On the 2.0 mm steel shaft of a small toy motor sits the first gear of a reduction, pushed on without glue or key. It drives an acetal wheel of 40 teeth, module 0.5, 20 degrees, profile shift -0.4, on a centre distance of 12.5 mm; measured from the motor's front face, the wheel's teeth lie between 5.3 and 7.5 and the shaft ends at 7.6. It runs at 9,100 rpm with 0.54 mN m, and at 1.8 when the motor stalls, lightly greased and close to a child's ear, so noise counts. Yearly need: 200,000.

The centre distance settles the teeth: 2 x 12.5 / 0.5 - 40 = 10. So few would be undercut, and a profile shift of +0.4, which the wheel's -0.4 expects, fills out their roots.

I choose moulded nylon. It runs quietly against acetal and takes a press fit without cracking. The bore is 1.95, so 0.05 of interference carries the torque, and 1.1 mm of wall remains between bore and tooth root. At a stall the tooth sees only 1.8 / 2.5 = 0.7 N, so strength isn't the issue; the grip on the shaft after years of relaxation is, and that needs a test.

The gear is 3.0 long. Set flush with the shaft's end, it covers the wheel's 2.2 mm of teeth with 0.7 over on the inside and 0.1 on the outside.

The model, in CadQuery:

```python
"""Pinion. z = 0 is its end toward the motor, 4.6 from the motor's front face."""

import math
import cadquery as cq

MODULE = 0.5
PINION_TEETH = 10
PINION_SHIFT = 0.4
BACKLASH = 0.07  # off each gear's teeth
PINION_BORE = 1.95


def spur(teeth, module, shift=0.0, backlash=BACKLASH):
    """Involute teeth of 20 degrees; one points along +x."""
    pressure, pitch_r = math.radians(20), module * teeth / 2
    base = pitch_r * math.cos(pressure)
    tip = pitch_r + module * ((1.0 if shift < 0 else 0.9) + shift)
    root = pitch_r - module * (1.2 - shift)
    foot, step = max(base, root), 2 * math.pi / teeth
    mid = (2 * foot + tip) / 3

    def involute(r):
        a = math.acos(min(base / r, 1))
        return math.tan(a) - a

    def half(r):
        thickness = module * (math.pi / 2 + 2 * shift * math.tan(pressure)) - backlash
        return thickness / (2 * pitch_r) + involute(pitch_r) - involute(r)

    def polar(r, a):
        return (r * math.cos(a), r * math.sin(a))

    outline = cq.Workplane("XY").moveTo(*polar(root, -half(foot)))
    for middle in [k * step for k in range(teeth)]:
        if root < foot:
            outline = outline.lineTo(*polar(foot, middle - half(foot)))
        outline = (
            outline.threePointArc(polar(mid, middle - half(mid)), polar(tip, middle - half(tip)))
            .lineTo(*polar(tip, middle + half(tip)))
            .threePointArc(polar(mid, middle + half(mid)), polar(foot, middle + half(foot)))
        )
        if root < foot:
            outline = outline.lineTo(*polar(root, middle + half(foot)))
        outline = outline.lineTo(*polar(root, middle + step - half(foot)))
    return outline.close()


result = (
    spur(PINION_TEETH, MODULE, PINION_SHIFT)
    .extrude(3.0)
    .faces(">Z")
    .workplane(origin=(0, 0, 0))
    .hole(PINION_BORE)
)
```
